- A boot where a 28 mm umbilical enters a robot's welding gun. It must spread the bend, so that the umbilical doesn't kink at its gland as the arm moves.
- Datum: the flat back of the gun's cover, on the gland's axis; outward is positive.
- The gland, already fitted, takes the pull. It stands out to 36 mm: a hexagon 45 across flats up to 4 mm, then a cap 43 across.
- The cap must not work loose.
- Behind the cover are M4 nuts at 39.5 mm to each side, 14.4 above and below the axis.
- The cover ends 51 mm below the axis and 55 to each side.
- Oil, spatter, constant flexing. 60 a year.

It has to bend with the umbilical, so I choose TPU; a stiff plastic would only move the kink to its own mouth. The boot is 81 mm long and tapers from a 94 mm flange to 35 mm. Between its steps the wall goes from about 4.5 mm near the flange to 3.2 mm at the mouth, so it gives more the further out it is. Two grooves round the outside help it flex. The mouth is 28.6 mm, just over the umbilical.

The hollow clears the gland and narrows outward, so one core draws out through the flange, and two halves form the outside. That keeps the mould simple enough for 60 a year.

The 7 mm flange has four 4.5 mm holes for the M4 nuts and stays inside the cover's edges. A pad on the inner wall, 25.5 mm out, takes a threaded insert. An M3 screw through it locks the gland's cap once its tip stands in a hole there. A screw that only presses on the cap can't be relied on: its thrust pushes the insert back out of the soft TPU. At just 0.1 N m that is about 170 N, or 2.2 MPa along the wall of an insert 4 mm across and 6 long, more than a press fit in TPU holds for long. So I ask the gun's designer for a hole in the tightened cap, 3.2 mm wide and 1.5 deep, marked through the insert and drilled with the boot slid back. The floor of the screw's pocket is 11 mm from the cap, so an M3 x 12 with its head down on that floor stands 1 mm in the hole, and locks the cap without thrust. Until the cap has that hole, it isn't surely locked.

CAD program (CadQuery, mm):

```python
"""Strain relief. Elastic, with a wall that thins toward its mouth, so that it spreads the umbilical's bend."""

import math

import cadquery as cq

CLEAR = {2.5: 2.9, 3: 3.4, 4: 4.5, 5: 5.5, 6: 6.6, 8: 9, 10: 11, 12: 13.5}
RELIEF_BOLT_R = 42
RELIEF_LOCK_AT = (32.5, 25.5, 60)
UMBILICAL = 28


def outline(points):
    """A sketch through corners (u, v); a third number rounds that corner."""
    corners = [p[:2] for p in points]
    sketch = cq.Sketch().polygon(corners + corners[:1])
    for u, v, size in (p for p in points if len(p) == 3):
        sketch = sketch.vertices(cq.selectors.NearestToPointSelector((u, v, 0))).fillet(size).reset()
    return sketch


def turn(points):
    """Revolves corners (radius, z) about Z."""
    return cq.Workplane("XZ").placeSketch(outline(points)).revolve(360, (0, 0, 0), (0, 1, 0))


RELIEF_HOLES = [
    (RELIEF_BOLT_R * math.cos(math.radians(a)), RELIEF_BOLT_R * math.sin(math.radians(a)))
    for a in (-20, 20, 160, 200)
]


def relief_room():
    """The strain relief's hollow and its screw holes."""
    bore = UMBILICAL / 2 + 0.3
    room = turn([(0, 0), (33, 0), (31.5, 14), (31, 27), (26, 29), (24, 48), (19, 50), (18, 60), (bore + 0.2, 68), (bore, 81), (0, 81)])
    # a pad for the lock screw's insert
    pad = (
        cq.Workplane("XZ")
        .polyline([(26.5, 21), (40, 21), (40, 30), (26, 30)])
        .close()
        .extrude(4.5, both=True)
        .rotate((0, 0, 0), (0, 0, 1), RELIEF_LOCK_AT[2])
    )
    holes = cq.Workplane("XY").pushPoints(RELIEF_HOLES).circle(CLEAR[4] / 2).extrude(7)
    return room.cut(pad).union(holes)


# its tip locks the gland's cap once it stands 1 mm deep in a hole there
relief_lock = (
    cq.Workplane("YZ", origin=(RELIEF_LOCK_AT[0], 0, RELIEF_LOCK_AT[1]))
    .circle(8 / 2)
    .extrude(5.2)
    .circle(4 / 2)
    .extrude(-10)
    .rotate((0, 0, 0), (0, 0, 1), RELIEF_LOCK_AT[2])
)

result = (
    turn([(0, 0), (47, 0), (47, 7, 2), (36.5, 7), (36.5, 17, 1.5), (34, 17), (34, 20), (36, 20), (35, 31, 3), (30, 31), (29, 41, 1.5), (27, 41), (27, 44), (28, 44), (27, 53, 3), (22, 53), (21, 67, 2.5), (18, 67), (17.5, 81, 1.5), (0, 81)])
    .cut(relief_room())
    .cut(relief_lock)
)
```
